A nozzle rotor driven by air jets must not run away, so a ring magnet on its shaft, 20 mm across, 10 mm long and with six poles round its rim, turns inside this fixed part and should be braked by about 1 N mm for each rad/s, up to 85 rad/s. The part sits in a 24 mm bore of a magnetic stainless housing; measured from the housing's back face, that bore runs from 22 to 35 mm, where a bearing begins, and the magnet from 23 to 33 mm. It must work for years without service, and 20 are needed a year.

The turning poles drive eddy currents in whatever conductor surrounds them, and the drag grows with speed, as wanted. Nothing touches, so nothing wears. Copper carries more current for its thickness than aluminium or brass, and it leads the heat into the housing: at 85 rad/s that is 0.085 N m × 85 = 7.2 W.

Its bore is 20.6 mm, which leaves 0.3 mm of air round the magnet, and its outside is 23.95 mm, an easy fit for glue in the 24 mm bore. That gives a wall of 1.7 mm between magnet and housing, and the magnetic housing closes the field behind it.

The sleeve is 12.5 mm long. It reaches past the magnet at both ends, so the currents can close there, and stays 0.5 mm short of the bearing. It is turned and bored from copper tube in two chuckings. The braking torque is an estimate, to be tested.

The model, in CadQuery:

```python
"""Brake sleeve. Its back end is at z = 0, which lies 22 mm from the housing's back face; z runs toward the bearing."""

import cadquery as cq

SLEEVE = (20.6, 24, 12.5)

sleeve = (
    cq.Workplane("XY")
    .circle((SLEEVE[1] - 0.05) / 2)
    .extrude(SLEEVE[2])
    .edges("%CIRCLE")
    .chamfer(0.4)
    .faces(">Z")
    .workplane()
    .hole(SLEEVE[0])
    .faces(">Z")
    .edges(cq.selectors.RadiusNthSelector(0))
    .chamfer(0.3)
)

result = sleeve
```
